Two arms of a quadcopter reach out from one side of its body and can swing toward or away from each other. This part ties them together.

- Three M3 screws in a straight line, 67 mm apart. The outer two hold it down on the arms' flat top faces. The middle one joins it to a strut that lies underneath, level with the arms.
- Washers 7 mm across sit on top at each screw.
- Push or pull along the line: about 4.4 N from motor torque, plus vibration.
- The arms bend upward by several millimetres in flight, and the part must follow them.
- It lies in the propellers' wash, so keep it narrow, and light.
- Quantity: 1,200 a year.

The part should be stiff along its length and soft up and down, which is a thin flat strip. Phenolic laminate 2 mm thick and 6 mm wide does both.

Buckling is the check. Treated as a free strip 134 mm long at 8 GPa, it gives way at π² × 8,000 × 4 / 134² = 18 N, four times the load. The screwed-down ends add to that.

At each hole the strip widens to an eye of 4.4 mm radius, so the 7 mm washer bears fully on sheet. Blends of 3 mm lead into the eyes without a notch. The holes are 3.2 mm, which leaves a little play for squaring up the arms before tightening. One routing set-up eases the top rim and the mouths where the screws enter.

The part in build123d (millimetres):

```python
"""Side bar."""

from build123d import *

brace_t = 2
plate_chamfer = 0.3
lead_in = 0.3  # where a screw enters a hole
m3_hole = 3.2
bar_pitch = 67
eye_r, eye_blend = 4.4, 3  # round the screw holes
bar_w = 6


def holes(points, diameter):
    """Discs to take out of a sketch."""
    return [Face(Wire.make_circle(diameter / 2, Plane(origin=point))) for point in points]


def strip(width, eyes):
    """A strip along x that widens to an eye (x, radius, hole) at each hole."""
    first, last = eyes[0][0], eyes[-1][0]
    with BuildSketch() as sketch:
        with Locations(((first + last) / 2, 0)):
            Rectangle(last - first, width)
        for x, radius, _ in eyes:
            with Locations((x, 0)):
                Circle(radius)
        fillet([v for v in sketch.vertices() if abs(abs(v.Y) - width / 2) < 0.01], eye_blend)
        for x, _, hole in eyes:
            add(holes([(x, 0)], hole), mode=Mode.SUBTRACT)
    return sketch.sketch


sketch = strip(bar_w, [(x, eye_r, m3_hole) for x in (-bar_pitch, 0, bar_pitch)])
thickness = brace_t
ease = plate_chamfer
both_faces = False
entry = None

levels = (0, -1) if both_faces else (-1,)
with BuildPart() as plate:
    extrude(sketch, thickness, dir=(0, 0, 1))
    for level in levels:
        if ease:
            chamfer(plate.faces().sort_by(Axis.Z)[level].outer_wire().edges(), ease)
        if entry in (None, level):
            mouths = [wire.edge() for wire in plate.faces().sort_by(Axis.Z)[level].inner_wires() if len(wire.edges()) == 1]
            chamfer([mouth for mouth in mouths if mouth.radius < m3_hole / 2 + lead_in], lead_in)

result = plate.part
```
